A small service door is shut by a quarter-turn latch. Inside the box, something must stop the door, give the latch's cam a hold and carry the door's sensor. Positions are in mm from the latch's axis; depths are from the door's outer face.

- Door and box face are both 3 thick and flush. The door ends 28.5 to the right of the axis, the opening at 30, and the flat of the box face at 37.5.
- The door has flanges inside, at 142 below and 114 above the axis.
- The cam is 18 wide, reaches 30 and lies at depth 22 to 25. It swings down from upright to point right.
- Draw in a door that still stands 2.5 out. The handle is turned with about 0.5 N m.
- Hold a sensor of 28 x 16 x 7, upright, 68 above the axis. Its two M3 holes are 18 apart, and its side must be within 4 of the door's back.
- 30 a year.

One angle of 2 mm 5052-H32 does all three jobs. It is cut by laser, folded once, welded behind the box face and powder coated with it.

The flat is the stop. It lies at depth 3, partly behind the door's edge and partly behind the box face, where it is welded. At 242 long it stays 7 clear of both door flanges.

The leg stands 20.5 from the latch's axis and ends at depth 21.4, so the shut cam has 0.6 of play. Above the axis its edge is cut back by 2.5, which lets the cam in behind it while the door still stands out. Between 12 and 4 above the axis a ramp brings the edge back. As the cam slides down it, the door is drawn in. The cam stands 49° over level where it meets the ramp and 37° where it leaves it, and its lower edge sinks there by 32 and 23.5 mm per radian. Without friction the pull is 0.5 N m / 32 mm / (2.5 / 8) = 50 N at first, and 0.5 N m / 23.5 mm / (2.5 / 8) = 68 N at the end.

Two holes in the leg take press nuts for the sensor, whose side then lies 1.5 from the door.

The model, in build123d:

```python
"""Door strike. The door shuts on its flat, and the cam climbs a ramp behind its leg, which draws the door in.

x runs to the right, y up and z outward. The latch's axis lies at x = 325.5 and y = 512, and the door's outer face at z = 5.
"""

import itertools
from build123d import *

T = 2  # the strike's sheet, and the inside radius of its bend
BEND = 2 * T
NOTCH_R = 1
CLINCH = {3: 4.2, 4: 5.4, 5: 6.4}
BOX_X = (23, 369)
BOX_T = 3
BOX_BEND = 2 * BOX_T
FLAP_Z = (367, 629)
LATCH_Z = 512
LATCH_GRIP = 22
STRIKE_X = 346
STRIKE_INSET = 10
STRIKE_SENSOR = 7.5
LATCH_PLAY = 0.6
STRIKE_RAMP, STRIKE_DRAW = (4, 12, 32), 2.5  # over the latch's axis: the ramp's top and foot and the end of its notch; its rise
UP = (0, 0, 1)
CUT, MIDDLE = Mode.SUBTRACT, ((0, 0),)


def both(size, about=0):
    return about - size, about + size


def grid(*axes):
    """Every combination of the coordinates; each is a number or several."""
    return list(itertools.product(*[a if isinstance(a, (tuple, list)) else (a,) for a in axes]))


SENSOR_HOLES, FLAP_SENSOR_Z = grid(both(9), 0), 580


def block(x0, x1, y0, y1, z0, z1, mode=Mode.ADD):
    with Locations(((x0 + x1) / 2, (y0 + y1) / 2, (z0 + z1) / 2)):
        Box(abs(x1 - x0), abs(y1 - y0), abs(z1 - z0), mode=mode)


def rod(d, z0, z1, at=MIDDLE, on=Plane.XY, mode=Mode.ADD):
    with Locations(*[on.location * Pos(u, v, (z0 + z1) / 2) for u, v in at]):
        Cylinder(d / 2, abs(z1 - z0), mode=mode)


def drill(d, z0, z1, at=MIDDLE, on=Plane.XY):
    rod(d, z0, z1, at, on, CUT)


def outline(corners, on=Plane.XY):
    """A sketch through corners (u, v) or (u, v, radius)."""
    with BuildSketch(on) as sketch:
        Polygon(*[c[:2] for c in corners], align=None)
        for u, v, radius in (c for c in corners if len(c) == 3):
            fillet(sketch.vertices().sort_by_distance((u, v, 0))[0], radius)
    return sketch.sketch


def prism(corners, z0, z1, on=Plane.XY, mode=Mode.ADD):
    extrude(outline(corners, on.offset(z0)), amount=z1 - z0, dir=on.z_dir, mode=mode)


def fold(start, end, *legs, t=T, ears=(0, 0)):
    """A flange on an edge of a sheet that lies on z = 0, to the left of that edge.

    Each leg is (angle, flat length) or (angle, flat length, inside radius); a positive angle folds up.
    Ears widen the first flat at the start and at the end, to close a corner.
    """
    edge = Vector(*end) - Vector(*start)
    along = edge.normalized()
    out, up, at = along.cross(Vector(UP)), Vector(UP), Vector(*start, t / 2)

    def section(before, after):
        ends = at - along * before, at + edge + along * after
        return Face(Wire.make_polygon([ends[k] + up * (s * t / 2) for k, s in ((0, -1), (1, -1), (1, 1), (0, 1))]))

    for angle, flat, *radius in legs:
        side = 1 if angle > 0 else -1
        centre = at + up * (side * ((radius[0] if radius else t) + t / 2))
        add(Solid.revolve(section(0, 0), abs(angle), Axis(centre, along * -side)))
        swing = Axis((0, 0, 0), along * -side)
        at = centre + (at - centre).rotate(swing, abs(angle))
        out, up = out.rotate(swing, abs(angle)), up.rotate(swing, abs(angle))
        add(Solid.extrude(section(*ears), out * flat))
        at, ears = at + out * flat, (0, 0)


z0, z1 = FLAP_Z[0] + STRIKE_INSET, FLAP_Z[1] - STRIKE_INSET
edge, (crest, foot, end) = BOX_T + T + LATCH_PLAY - LATCH_GRIP, (LATCH_Z + z for z in STRIKE_RAMP)
with BuildPart() as part:
    block(STRIKE_X + BEND, BOX_X[1] - BOX_BEND - 1, z0, z1, 0, T)
    fold((STRIKE_X + BEND, z1), (STRIKE_X + BEND, z0), (-90, LATCH_GRIP - LATCH_PLAY - BOX_T - BEND))
    prism([(crest, edge), (foot, edge + STRIKE_DRAW), (end, edge + STRIKE_DRAW, NOTCH_R), (end, edge)], STRIKE_X, STRIKE_X + T, Plane.YZ, CUT)
    drill(CLINCH[3], STRIKE_X, STRIKE_X + T, [(FLAP_SENSOR_Z + u, -STRIKE_SENSOR) for u, _ in SENSOR_HOLES], Plane.YZ)

result = part.part
```
